- Two of these arms carry the lid over a robot vacuum's dust bin. The lid must open by 90 degrees although a fixed top panel covers the pivot.
- Datum: the pivot axis, x forward, y up, in mm.
- Panel: rear edge at x -10, underside at y 3, top at y 6, with a chamfer of 1 on the upper edge. It also stops the open lid.
- Lid: front edge at x -11.2, underside at y 3. A shallow frame on it, 12.1 wide and 13.1 long, centred at x -19.2, takes the arm.
- Bearing seats for 3.5 mm journals lie on both sides of a slot 12.8 wide; over both seats it is 21.
- The slot runs from x -30 to 6. Below it, space is free down to y -20.
- Load: 10 N at the lid's rear edge, 178 from the pivot, pushing past the stop; two arms share it.
- Indoor use, 100,000 a year.

The lid has to swing round the panel's edge, whose farthest point lies √(10² + 5²) = 11.2 from the pivot. So the arm is a goose neck: a stem 5 thick goes down from the pivot, and a quarter ring of inside radius 12.7 leads back up behind the edge, 1.5 mm clear of it. A foot 13 long and 3 thick lies against the lid, where it can be welded.

The ring is the weak section, 3.8 by 12. Each arm takes 10 x 178 / 2 = 890 N mm, and 890 / 28.9 mm³ is 31 MPa. That is about half of what polycarbonate bears before it yields, and too near the limit for ABS.

The corner where the ring's outer face meets the foot has a radius of 1.5, for which the slot has room. The load pulls this corner open with 5 x (178 - 16.5) / 28.9 = 28 MPa. If it were sharp, the peak would be at least twice that, 56 MPa or more, against about 60 at yield, and the arm could crack there; with the radius the peak is about 1.3 x 28 = 36 MPa.

A stub of 3.5 stands 4 out on each side. The profile is flat and symmetrical about its middle plane, so it moulds in two plain halves that meet there, with 0.6 degrees of draft each way, and one part serves both sides of the lid.

CAD program (OpenSCAD, mm):

```openscad
// Hinge arm. A goose neck about its pivot: x is forward, y is up.

$fn = 96;

SIDES = [1, -1];
DRAFT = 1.0;
LEAST_DRAFT = 0.6;
HEIGHT = 85;
PLATE_T = 3;
PLATE_Z = HEIGHT - PLATE_T;
HINGE_Z = 79;
HINGE_T = 12;
STUB_D = 3.5;
STUB_L = 4;

inner = 12.7;
outer = 16.5;
top = PLATE_Z - HINGE_Z;
eye = 2.5;
blend = 1.5;
arc_steps = 48;

// The blend's centre lies at this angle below the x axis, seen from the pivot.
blend_angle = asin(blend / (outer + blend));
blend_centre = -(outer + blend) * [cos(blend_angle), sin(blend_angle)];

function arc(r, from, to, centre = [0, 0], first = 0) =
    [for (i = [first:arc_steps])
        let (a = from + (to - from) * i / arc_steps)
        centre + r * [cos(a), sin(a)]];

// Outline of the neck, counterclockwise, with all its walls moved inwards by inset.
function neck(inset) =
    let (e = eye - inset, ri = inner + inset, ro = outer - inset)
    concat(
        arc(e, 0, 180),
        arc(ri, 180 + acos(e / ri), 180),
        [
            [-inner - inset, top - inset],
            [-inner - 13 + inset, top - inset],
            [-inner - 13 + inset, inset]
        ],
        // a push past the stop pulls this corner open
        arc(blend + inset, 90, blend_angle, blend_centre),
        arc(ro, 180 + blend_angle, 360 - acos(e / ro), first = 1)
    );

// The neck is widest at z = 0 and narrows towards both sides.
module drafted_neck() {
    half = HINGE_T / 2;
    n = len(neck(0));
    points = [
        for (z = [-half, 0, half])
            for (p = neck(abs(z) * tan(LEAST_DRAFT)))
                [p[0], p[1], z]
    ];
    walls = [
        for (layer = [0, 1])
            for (i = [0:n - 1])
                let (a = layer * n + i, b = layer * n + (i + 1) % n)
                each [[a, a + n, b + n], [a, b + n, b]]
    ];
    bottom_face = [for (i = [0:n - 1]) i];
    top_face = [for (i = [n - 1:-1:0]) 2 * n + i];
    polyhedron(points, concat([bottom_face, top_face], walls), convexity = 6);
}

// A drafted pivot stub, rooted inside the neck.
module stub() {
    root = 1;
    translate([0, 0, HINGE_T / 2 - root])
        cylinder(
            h = STUB_L + root,
            r1 = STUB_D / 2 + root * tan(DRAFT),
            r2 = STUB_D / 2 - STUB_L * tan(DRAFT)
        );
}

union() {
    drafted_neck();
    for (side = SIDES)
        rotate([side > 0 ? 0 : 180, 0, 0])
            stub();
}
```
